- Outer front of a wet bench, 4000 mm long, from z 100 to z 2140. It must wipe clean.
- Datum: x from the left end, y rearward from the front plane, z from the ground.
- Frame of 304 tube: front face at y 1.5.
- Window: x 145–3855, z 845–1715. The door tracks behind it, at z 820–845 and z 1715–1740, must be hidden.
- Four lift-off covers, 735 × 342 with R50 corners, centred at x 605, 1535, 2465 and 3395, z 352. They lie on the front and overlap their openings by 12 mm.
- Two instrument plates, 1088 × 252, centred at x 1197 and 2846, z 1963, lie on the front. Instrument bodies behind them are up to 92 mm high about z 1983, and stay within 466 mm of the plate's centre.
- Roof panels: top at z 2140, front edge at y 27.
- Hands touch its edges daily. 12 a year.

One sheet of 1.5 mm 304 fills the space in front of the frame. At about 2062 mm its flat blank is wider than the usual 2000 mm sheet, so its supply must be confirmed. Cutting every opening by laser in the same sheet fixes their places to each other, and a front without joints wipes clean. It is welded to the frame from inside, so no screw shows, and then polished.

- **Window:** 3710 × 870 mm with R100 corners. Its edges stop 25 mm short of the frame rails, and that strip hides the tracks.
- **Cover openings:** 711 × 318 mm. Their R38 corners share centres with the covers' R50, so the 12 mm overlap also holds round the corners.
- **Instrument openings:** 988 × 130 mm. This leaves 19 mm above and below the tallest bodies, and 50 mm of sheet behind each end of the plate.
- **Top edge:** folded back 25 mm. It covers the front of the roof, stiffens the long edge and leaves a 2 mm gap to the panels.

Outer cut edges are broken by 0.3 mm for the hands. Hands also reach through the window and the four cover openings, where a break at the front alone would leave the rear edges sharp, so these are broken by 0.3 mm too. All of this is done before the skin is welded on.

The model, in FreeCAD:

```python
"""Front skin."""

import FreeCAD as App
import Part
from FreeCAD import Vector
import math


def about(middle, size):
    return middle - size / 2, middle + size / 2


def row(count, pitch, middle=0):
    return [middle + pitch * (k - (count - 1) / 2) for k in range(count)]


LENGTH = 4000
HEIGHT = 2140
SKIRT_Z = 100
MIDDLE = LENGTH / 2
SKIN = 1.5
RETURN = 25
EDGE_BREAK = 0.3
BAYS = row(3, 1280, MIDDLE)
BAY_W = 1150
WINDOW_Z = (845, 1715)
WINDOW_R = 100
OVERLAP = 12
FRONT_COVER, FRONT_COVER_X, FRONT_COVER_Z, FRONT_COVER_R = (735, 342), row(4, 930, MIDDLE), 352, 50
INSTRUMENT_PLATE = (1088, 252)
PLATE_X = (1197, 2846)
PLATE_Z = 1963
INSTRUMENT_Y = 20
TOL = 1e-4


def folded_sheet():
    """Sheet with a square bend of inside radius SKIN."""
    bend = 2 * SKIN
    bend_z = HEIGHT - bend

    def on_bend(r):
        d = r * math.sqrt(0.5)
        return Vector(0, bend - d, bend_z + d)

    a = Vector(0, 0, SKIRT_Z)
    b = Vector(0, 0, bend_z)
    c = Vector(0, bend, HEIGHT)
    d = Vector(0, RETURN, HEIGHT)
    e = Vector(0, RETURN, HEIGHT - SKIN)
    f = Vector(0, bend, HEIGHT - SKIN)
    g = Vector(0, SKIN, bend_z)
    h = Vector(0, SKIN, SKIRT_Z)
    outline = Part.Wire([
        Part.LineSegment(a, b).toShape(),
        Part.Arc(b, on_bend(2 * SKIN), c).toShape(),
        Part.LineSegment(c, d).toShape(),
        Part.LineSegment(d, e).toShape(),
        Part.LineSegment(e, f).toShape(),
        Part.Arc(f, on_bend(SKIN), g).toShape(),
        Part.LineSegment(g, h).toShape(),
        Part.LineSegment(h, a).toShape(),
    ])
    return Part.Face(outline).extrude(Vector(LENGTH, 0, 0))


def pocket(x, z, r):
    """A block through the skin over two spans; r rounds the edges along y."""
    block = Part.makeBox(x[1] - x[0], SKIN, z[1] - z[0], Vector(x[0], 0, z[0]))
    return block.makeFillet(r, [e for e in block.Edges if abs(e.Length - SKIN) < TOL])


def break_edges(sheet):
    """The cut edges round a sheet's outer faces, where a hand meets them. They are broken before it is polished or painted."""
    front = [e for e in sheet.Edges
             if all(abs(v.Y) < TOL for v in e.Vertexes)
             and e.CenterOfMass.z < HEIGHT - 2 * SKIN - TOL]
    top = [e for e in sheet.Edges
           if all(abs(v.Z - HEIGHT) < TOL for v in e.Vertexes)
           and e.CenterOfMass.y > 2 * SKIN + TOL]
    return sheet.makeChamfer(EDGE_BREAK, front + top)


def break_skirt(sheet):
    """A hand also reaches behind the lower edge of a skin."""
    lower = [e for e in sheet.Edges
             if all(abs(v.Z - SKIRT_Z) < TOL and abs(v.Y - SKIN) < TOL for v in e.Vertexes)]
    return sheet.makeChamfer(EDGE_BREAK, lower)


def break_openings(sheet):
    """Hands reach through the window and the cover openings, and meet their rear edges too."""
    rear = [e for e in sheet.Edges
            if all(abs(v.Y - SKIN) < TOL and TOL < v.X < LENGTH - TOL for v in e.Vertexes)
            and e.CenterOfMass.z < WINDOW_Z[1] + TOL]
    return sheet.makeChamfer(EDGE_BREAK, rear)


pockets = [pocket((BAYS[0] - BAY_W / 2, BAYS[-1] + BAY_W / 2), WINDOW_Z, WINDOW_R)]
for x in FRONT_COVER_X:
    pockets.append(pocket(about(x, FRONT_COVER[0] - 2 * OVERLAP),
                          about(FRONT_COVER_Z, FRONT_COVER[1] - 2 * OVERLAP),
                          FRONT_COVER_R - OVERLAP))
for x in PLATE_X:
    pockets.append(pocket(about(x, INSTRUMENT_PLATE[0] - 100), about(PLATE_Z + INSTRUMENT_Y, 130), 10))

skin = folded_sheet().cut(pockets)
skin = break_edges(skin)
skin = break_skirt(skin)
skin = break_openings(skin)

result = skin
Part.show(result)
```
